Each folding rotor blade needs a spring that opens it when it leaves the launch tube, and holds it up at rest. 400 a year.

The blade hinges on a 4 mm screw. Along the screw there is 7.8 mm between the ears of the blade's holder. Inward, the fork's floor is 5.65 mm from the screw's axis; outward, the holder's web is 3.8 mm from it. Both can be drilled for the spring's ends, 3.4 mm deep, but not at mid-height: there the holder has the blade's slot, 3.1 mm high, and in two of the four forks a pin's head, 7.2 mm across, stands 1.5 mm out of the middle of the floor.

Open, the blade stands 7° above level; folded, it hangs 97° lower. The heaviest blade weighs 19 g with its centre 83 mm from the axis, so it needs 15.5 N mm when level. Keep the folded torque below 80 N mm, so that the blade can be folded by hand. It may stay folded for months, and it gets wet.

A torsion coil round the hinge screw uses the space that is there. I coil it from stainless spring wire, as it lives in the rain.

Wire of 0.8 mm in eight turns at 2.9 mm mean radius gives 190,000 · 0.8⁴ / (64 · 5.8 · 8) = 26 N mm per radian. Wound up by 50° when the blade is open, it holds 23 N mm against the 15.5 needed. Folded, at 147°, it gives 67 N mm. The wire then bends with about 1,330 MPa before the coil's curvature is counted, which is high, so set after long storage must be tested.

The coil is 7.6 mm wide over its wire, within the 7.8. Folding adds about a quarter of a turn, or 0.2 mm, which the eight gaps of 0.05 mm between the turns take up. Outside it measures 6.6 mm, which clears the web by 0.5 and the pin's head by 0.85. Folding tightens it, but its bore stays above 4.8 mm. Both ends are straight and reach 2.9 mm into their holes. They lie 2.9 mm above the screw's axis, where the inner one passes the pin's head by nearly 0.5 mm.

CAD program (CadQuery, mm):

```python
"""Blade spring, drawn as fitted with the blade open: the hinge screw lies along y, and x points outward.

Coil it with the nose 57 degrees above level, not 7: fitting it winds it up by the preload of 50 degrees, which isn't drawn.
"""

import math
import cadquery as cq

CONING = 7
COIL_GAP = 0.05
BLADE_SPRING = dict(wire=0.8, radius=2.9, turns=8, tail=8.5, nose=6.7, swing=CONING, preload=50)


def spring_path(wire, radius, turns, tail, nose, swing, preload):
    """Centre line of a torsion spring about y: the tail comes in level over the pin, the nose leaves at swing degrees above level."""
    wrap, width = 360 * turns - swing, turns * (wire + COIL_GAP)
    steps = round(wrap / 40)
    coil = [cq.Vector(radius * math.sin(a := math.radians(wrap * k / steps)), width * (k / steps - 0.5), radius * math.cos(a)) for k in range(steps + 1)]
    way = cq.Vector(math.cos(math.radians(swing)), 0, math.sin(math.radians(swing)))
    return [coil[0] - cq.Vector(tail * k / 4, 0, 0) for k in (4, 3, 2, 1)] + coil + [coil[-1] + way * (nose * k / 4) for k in (1, 2, 3, 4)]


sizes = BLADE_SPRING

line, count = cq.Edge.makeSpline(spring_path(**sizes)), 2 * sizes["turns"]
path = cq.Wire.assembleEdges([line.trim(line.paramAt(k / count), line.paramAt((k + 1) / count)) for k in range(count)])

result = (
    cq.Workplane(cq.Plane(line.positionAt(0), normal=line.tangentAt(0)))
    .circle(sizes["wire"] / 2)
    .sweep(path, transition="transformed")
)
```
